Behind a perforated field in the robot's plastic head sits a 40 x 40 x 10 mm fan that airs the electronics. It weighs 15 g, and its round opening is 37 mm across, centred in the frame.

The head's wall is gently curved, inward one way and outward the other. The fan's flat frame stands about 2.6 mm off it at the middles of its front and rear sides, and about 4 mm at those of its top and bottom. The fan can sit 2 mm further in. We need a part that closes this gap all round, so that the fan moves air through the holes and does not stir it inside the head. It should also hold the fan, as there is no room for screws, and keep its hum out of the wall. Air at up to 50 °C passes, with some dust. 3,000 a year.

A flat frame against a curved wall needs something that gives, so this is a ring of soft foam, 5 mm thick. Glued on both faces, it also carries the fan; 15 g is only 0.15 N. The foam keeps hard contact, and so most of the hum, away from the wall.

A 3 mm ring is too thin: at the top and bottom it ends about 1 mm short of the wall, and air slips back through the slits. Pushing the fan in to shut them would squash the sides to 1.6 mm, about half, and their spring would then pull at the glue above and below. So the ring is 5 mm thick. The foam then touches all round once its sides give 1.4 mm, or 28%, and the fan settles just under 2 mm further in. There the sides stay squashed by about 0.7 mm, and the foam above and below is stretched by as much, or 14%. That still pulls at the glue, though less than in a 3 mm ring, and if the glue lets go, the slits open again. So the bond must be tried on a real head at 50 °C, over weeks, before the foam and its glue are settled.

It is die cut from sheet. The outside is the fan's own 40 mm square, with 3 mm corners. The opening is a 34 mm square with 10 mm corners, which leaves a band 3 mm wide along the sides. The fan's frame is only 1.5 mm wide there, so the foam covers the edge of the air opening by 1.5 mm at the middle of each side. A band of 1.5 mm would tear when it is peeled from its backing. The corners are much wider and give most of the glued area.

CAD program (FreeCAD, mm):

```python
"""Fan gasket."""

import FreeCAD as App
import Part
from FreeCAD import Vector

FOAM = 5  # the gap to the curved wall varies by 1.4 round the frame
HEAD_FAN = 40


def square(size, radius):
    """A centred square block, as thick as the gasket, with rounded upright edges."""
    block = Part.makeBox(size, size, thickness, Vector(-size / 2, -size / 2, 0))
    upright = [e for e in block.Edges if e.BoundBox.ZLength > thickness / 2]
    return block.makeFillet(radius, upright)


thickness = FOAM
radius = 3

cover = square(HEAD_FAN, radius).cut(square(HEAD_FAN - 6, 10))

result = cover
Part.show(result)
```
